- Holds the air cylinder of a tape cutter on a flat aluminium arm and takes the thrust of every cut.
- Datum: the arm's face, under the cylinder's axis, at the cylinder's rear face; z away from the arm, y to the rear.
- Cylinder: 45 mm square, axis at z = 35; two M6 threads in its rear face, at x = −17, z = 18 and x = 17, z = 52.
- Arm: 10 mm thick; behind the cylinder it offers 48 mm of width and 16 mm of length.
- Two depth screws in front of the cylinder, at x = 0, z = 5 and z = 65, must be reached from behind with a 2 mm hex key, parallel to y.
- Thrust: 402 N to the rear.
- Volume: 40 a year.

The thrust tips the bracket backwards off the arm, so it is a thick upright plate: 6061, milled to 47 x 12 mm and 58.5 mm high. That fills the arm's width and stays 4 mm inside its end.

Two 6.6 mm holes on the diagonal take the cylinder's M6 screws. The plate stops 6.5 mm short of the front depth screw's line, so that key passes over it. The rear screw's line runs through the plate, which gets a 6.6 mm hole for the key at z = 5.

That hole is the weakest section: 402 × 30 / (40.4 × 12² / 6) = 12 MPa, which is low. The foot matters more. Two M4 screws come up through the arm, 24 apart, in the middle of the 12 mm. Each sees 402 × 35 / 6 / 2 = 1,170 N, below its preload, and its thread is 12 mm deep.

CAD program (FreeCAD, mm):

```python
"""Cutter bracket."""

import FreeCAD as App
import Part
from FreeCAD import Vector

DOWN = Vector(0, 0, -1)
FRONT = Vector(0, -1, 0)
SIDES = (-1, 1)

PITCH = {3: 0.5, 4: 0.7, 5: 0.8, 6: 1, 8: 1.25, 10: 1.5, 16: 2}
CLEARANCE = {3: 3.4, 4: 4.5, 5: 5.5, 6: 6.6, 8: 9}
PLATE_T = 10
HUB_Z = 20
HUB_L = 50
LANE_Z = HUB_Z + HUB_L / 2
DEPTH_SCREW_Z = 30
CUTTER_HOLES = 34
CUTTER_FOOT_HOLES = 24
CUTTER_BRACKET_W = 47
CUTTER_BRACKET_T = 12


def drill(shape, points, way, diameter, depth):
    """Holes into the face that looks along the way."""
    return shape.cut([Part.makeCylinder(diameter / 2, depth, point, way * -1) for point in points])


def tap(shape, points, way, size, depth):
    """Tapped holes; a blind one is drilled three pitches deeper."""
    shape = drill(shape, points, way, size, depth)
    return drill(shape, points, way, size - PITCH[size], depth + 3 * PITCH[size])


def cutter_screws(y, z):
    return [Vector(side * CUTTER_HOLES / 2, y, z + side * CUTTER_HOLES / 2) for side in SIDES]


axis = LANE_Z - PLATE_T
part = Part.makeBox(
    CUTTER_BRACKET_W, CUTTER_BRACKET_T, axis + CUTTER_BRACKET_W / 2, Vector(-CUTTER_BRACKET_W / 2, 0, 0)
)
part = drill(part, cutter_screws(0, axis), FRONT, CLEARANCE[6], CUTTER_BRACKET_T)
part = drill(part, [Vector(0, 0, axis - DEPTH_SCREW_Z)], FRONT, CLEARANCE[6], CUTTER_BRACKET_T)  # a key reaches the rear depth screw
foot_holes = [Vector(side * CUTTER_FOOT_HOLES / 2, CUTTER_BRACKET_T / 2, 0) for side in SIDES]
part = tap(part, foot_holes, DOWN, 4, 12)

result = part
Part.show(result)
```
